A cabinet door turns on a 6 mm steel pin that sticks 9 mm out of its lower edge and stands in a hollow aluminium rail, through a 9 mm hole in a 3 mm wall with at least 11 mm of free depth below. The opening between lower and upper rail is 452 mm and the door is 446 mm high; the upper pivot takes 2.5 mm of the difference, and 1 mm must stay as play. The lower bearing carries the 1.5 kg door and a person leaning on it, together 115 N downward and 60 N sideways, without grease and under daily disinfectant, and 800 are needed a year.

Height first: 452 − 446 − 2.5 − 1 leaves 2.5 mm, and that is the flange on which the door rests. At 14 mm across it has 124 mm² round the bore, so 115 N makes 0.9 MPa.

Acetal runs dry on steel at such a pressure and stands wiping with alcohol or quaternary ammonium, so no grease is needed near the goods. Chlorine bleach and peracetic acid attack it, so the cart's cleaning instructions must rule them out. I turn, ream and part the bush from rod in one chucking, which keeps bore and shank in line. A mould would hardly pay at 800 a year.

The shank is 9.1 mm, a light press in the 9 mm hole, and the door's weight keeps it down. It is 6 mm long, twice the wall, so the pin bears on more than the thin sheet's depth. Its last millimetre tapers by half a millimetre in radius, to start it by hand. The bore is 6.2 mm and goes right through, so dirt falls out below.

The part in build123d (millimetres):

```python
"""Pivot bush."""

from build123d import *

PIVOT_D = 6
PIVOT_BUSH_D = 9
PIVOT_FLANGE = 2.5


def outline(corners, plane=Plane.XY):
    """A closed outline; a third number rounds that corner."""
    with BuildSketch() as sketch:
        Polygon(*[c[:2] for c in corners], align=None)
        for radius in sorted({c[2] for c in corners if len(c) > 2}):
            spots = [Vector(c[:2]) for c in corners if c[2:] == (radius,)]
            fillet([v for v in sketch.vertices() if any((Vector(v) - s).length < 1e-6 for s in spots)], radius)
    return plane * sketch.sketch


def spin(profile):
    revolve(outline(profile, Plane.XZ), Axis.Z)


PIVOT_BUSH_PROFILE = [(0, -6), (PIVOT_BUSH_D / 2 - 0.45, -6), (PIVOT_BUSH_D / 2 + 0.05, -5), (PIVOT_BUSH_D / 2 + 0.05, 0), (7, 0), (7, PIVOT_FLANGE), (0, PIVOT_FLANGE)]
PIVOT_BORE = PIVOT_D + 0.2

with BuildPart() as bush:
    spin(PIVOT_BUSH_PROFILE)
    Hole(PIVOT_BORE / 2)

result = bush.part
```
